We need the floor of a driverless forklift's nose compartment, 40 a year, used indoors. x runs forward from the load axle, y from the centreline, z from the ground.

The underside lies at z = 120. Behind is an upright joint plate, face at x = 785.9. Ahead, posts start at x = 1388.6, y = ±365. The body's corners slope inside from (1320, 516) to (1390, 429).

The steered drive is raised through from below at (1100, 0) and needs radius 216. Walls stand on the floor at y = ±(270 to 289). Outside each rest 520 kg of ballast, x = 950 to 1372, centred on y = ±390. Extra weight here is welcome.

It also takes:
- 8 mm panel pins: x = 803 and 1230, y = ±506
- anti-tip pads, M12: (1190, ±400)
- scanners below (1322, ±462), turned 45°, two M6 screws 40 apart
- their cables: (1335, ±245)
- fan feet, M6: (1372, ±85)
- sounder, M6: (1350, −165)

The floor joins walls, joint plate and posts by welding, so it is one flat S355 plate, plasma-cut, then drilled, tapped and reamed. It is painted with the frame.

It is 25.4 mm thick. Strength asks for less: 520 kg at 0.1 m outside the wall bends a 422 mm strip to about 11 MPa. But the plate weighs about 85 kg, low down and far forward, where weight is wanted. It also gives the anti-tip pads two diameters of M12 thread.

The round well is 490 mm across and leaves 29 mm around the drive as it comes up. In front of it 44 mm of plate remains.

The plate is 1,032 wide, so the panel pins at y = ±506 still have 6 mm of steel outside them. Their holes are reamed 0.03 under size for a press fit. The front corners are cut off from x = 1312 to stay inside the body's slope. Scanner screws pass down through plain 6.6 holes, and the cable holes are 24 across.

CAD program (FreeCAD, mm):

```python
"""Front floor. Here z = 0 is its underside, which lies 120 above the ground; x and y are the brief's."""

import FreeCAD as App
import Part
from FreeCAD import Vector
from math import sqrt

T2 = 1.9
T10 = 9.53
T16 = 15.88
T25 = 25.4
CLEAR = {3: 3.4, 4: 4.5, 5: 5.5, 6: 6.6, 8: 9, 10: 11, 12: 13.5, 16: 17.5, 20: 22, 22: 22.5}  # clearance holes
SIDES = (-1, 1)  # right, left
nose_x = 1400
seam_x = 770
spine_hole_y = 506
front_spines = (803, 1230)
ledge_y = 516
front_x = seam_x + T16
well_d = 490
panel_pin_d = 8
tip_pad = (1190, 400)
scanner, scanner_pitch, scanner_way = (1322, 462), 40, (1335, 245)
steer_x = 1100
horn_at = (1350, -165)
fan_feet = [(1372, s * 85) for s in SIDES]
way_d = 24


def both_sides(*half):
    """An outline that is the same on both sides of its x axis."""
    corners = [Vector(x, y, 0) for x, y in half] + [Vector(x, -y, 0) for x, y in half[::-1]]
    return Part.Face(Part.makePolygon(corners + corners[:1]))


def holes(d, at, z0=-200, z1=200):
    return [Part.makeCylinder(d / 2, z1 - z0, Vector(x, y, z0)) for x, y in at]


def scanner_screws(s):
    return [(scanner[0] + a * scanner_pitch / 2 * sqrt(0.5), s * (scanner[1] - a * scanner_pitch / 2 * sqrt(0.5))) for a in SIDES]


end = nose_x - T2 - T10
floor = both_sides((front_x, ledge_y), (1312, ledge_y), (end, 400)).extrude(Vector(0, 0, T25))

cuts = holes(well_d, [(steer_x, 0)])
cuts += holes(panel_pin_d - 0.03, [(x, s * spine_hole_y) for x in front_spines for s in SIDES])
cuts += holes(CLEAR[6], scanner_screws(-1) + scanner_screws(1))
cuts += holes(12, [(tip_pad[0], s * tip_pad[1]) for s in SIDES])
cuts += holes(6, [*fan_feet, horn_at])
cuts += holes(way_d, [(scanner_way[0], s * scanner_way[1]) for s in SIDES])

result = floor.cut(cuts)
Part.show(result)
```
